- One of two facing jaws that grip a pipette body of 28 mm diameter. A robot exchanges them, and the same piece should serve on both sides.
- Datum: the carrier's face, midway between its two dowels.
- Carrier: 5 mm dowels at heights ±10 mm, standing out 19 mm, with a flush 10 x 3 mm magnet between them. A matching magnet goes into the jaw.
- Pipette: upright, its axis 32 mm in front of the carrier's face and 28 mm to the side.
- Contact is through two rubber pads, 10 x 26 x 3 mm, squeezed by 0.3 mm.
- Grip: 80 N. The jaws may close 3 mm past the nominal grip without meeting.
- Storage: lowered into an open slot 14.5 mm wide and 34 mm deep in a 3 mm plate, which stands 4.3 to 7.3 mm from where the carrier's face was. The plate must hold the jaw as the carrier draws back.
- 24 a year.

Two pads on a round body suggest a V. At 120° it centres the 28 mm body and touches each pad in its middle, with the pads' backs 16.7 mm from the pipette's axis.

The piece is 32 mm high and symmetrical about its mid-height. Turned over, it is the opposite jaw, so one design serves both sides.

For storage, two grooves 3.6 mm wide and 2 mm deep leave a neck of 14 mm. It drops into the 14.5 mm slot, and the shoulders hold against the magnet's pull. The neck is also the weakest section: 80 N at 28 mm gives 2.2 Nm and about 2 MPa, which is little for PA12.

Laser sintering makes V, grooves and magnet pocket at once, without a mould. Printed holes aren't accurate enough for dowels, so they are drilled to 5.1 mm in a jig, 20 mm deep. The 0.1 mm of play and a chamfered mouth let the robot find them.

The model, in build123d:

```python
"""Jaw."""

import math
from build123d import *

X = Vector(1, 0, 0)
CUT = Mode.SUBTRACT
PIPETTE_X = 86
JAW_Y = 28
JAW_FACE = 54
CARRIER_H = 32
JAW_ROOT, JAW_GROOVE, JAW_DOWEL, JAW_DOWELS_Z, MAGNET, PAD, PAD_SQUEEZE = (12, 18), (4, 3.6, 2), 5, (-10, 10), (10, 3), (10, 26, 3), 0.3
JAW_DOWEL_HOLE, JAW_V, JAW_BACK = (JAW_DOWEL + 0.1, 20), 120, 6
FAMILIES = {"Jaw": 28, "Slim jaw": 24, "Wide jaw": 34}  # the pipette body that each tool grips


def both(size):
    return (-size / 2, size / 2)


def block(x, y, z, mode=Mode.ADD):
    with Locations((sum(x) / 2, sum(y) / 2, sum(z) / 2)):
        Box(*(abs(b - a) for a, b in (x, y, z)), mode=mode)


def rounds(points, way, d, length, mode=Mode.ADD):
    with Locations(*(Plane(origin=point, z_dir=way) for point in points)):
        Cylinder(d / 2, length, align=(Align.CENTER, Align.CENTER, Align.MIN), mode=mode)


def holes(points, way, d, depth):
    rounds(points, way, d, depth, CUT)


def lead_ins(points, way, d, size=0.4):
    """Chamfers the mouths of holes."""
    with Locations(*(Plane(origin=point, z_dir=way) for point in points)):
        Cone(d / 2 + size, d / 2, size, align=(Align.CENTER, Align.CENTER, Align.MIN), mode=CUT)


def outline(plane, points, amount, mode=Mode.ADD):
    """A polygon, extruded from a plane; a point's third number is its corner radius."""
    with BuildSketch(plane) as sketch:
        Polygon(*(point[:2] for point in points), align=None)
        for u, v, r in (point for point in points if len(point) > 2):
            fillet(sketch.vertices().sort_by_distance((u, v, 0))[0], r)
    extrude(sketch.sketch, amount=amount, dir=plane.z_dir, mode=mode)


V_LEAN = (180 - JAW_V) / 2


def pad_face(body_d):
    """How far the pads' backs lie from the pipette's axis."""
    return body_d / 2 - PAD_SQUEEZE + PAD[2]


def jaw(body_d):
    """Its origin is the middle of its root face; the pipette stands at -y, and touches each pad in its middle. Turned over, it is the other jaw."""
    lean = math.radians(V_LEAN)
    axis, apex = PIPETTE_X - JAW_FACE, pad_face(body_d) / math.cos(lean) - JAW_Y
    flank = pad_face(body_d) * math.tan(lean) + PAD[0] / 2 + 1
    wing, mouth, root, back = flank * math.cos(lean), apex - flank * math.sin(lean), JAW_ROOT[1] / 2, apex + JAW_BACK
    points = [(0, -root), (JAW_ROOT[0], -root), (axis - wing - 2, mouth), (axis - wing, mouth), (axis, apex), (axis + wing, mouth), (axis + wing + 4, mouth), (axis + wing + 4, mouth + 5), (axis + 4, back, 6), (JAW_ROOT[0], root), (0, root)]
    outline(Plane.XY.offset(-CARRIER_H / 2), points, CARRIER_H)
    for way in (-1, 1):
        block((JAW_GROOVE[0], JAW_GROOVE[0] + JAW_GROOVE[1]), (way * (root - JAW_GROOVE[2]), way * root), both(CARRIER_H), CUT)
    holes([(0, 0, z) for z in JAW_DOWELS_Z], X, *JAW_DOWEL_HOLE)
    lead_ins([(0, 0, z) for z in JAW_DOWELS_Z], X, JAW_DOWEL_HOLE[0], 0.6)
    holes([(0, 0, 0)], X, MAGNET[0] + 0.3, MAGNET[1])


with BuildPart() as tool:
    jaw(FAMILIES["Jaw"])

result = tool.part
```
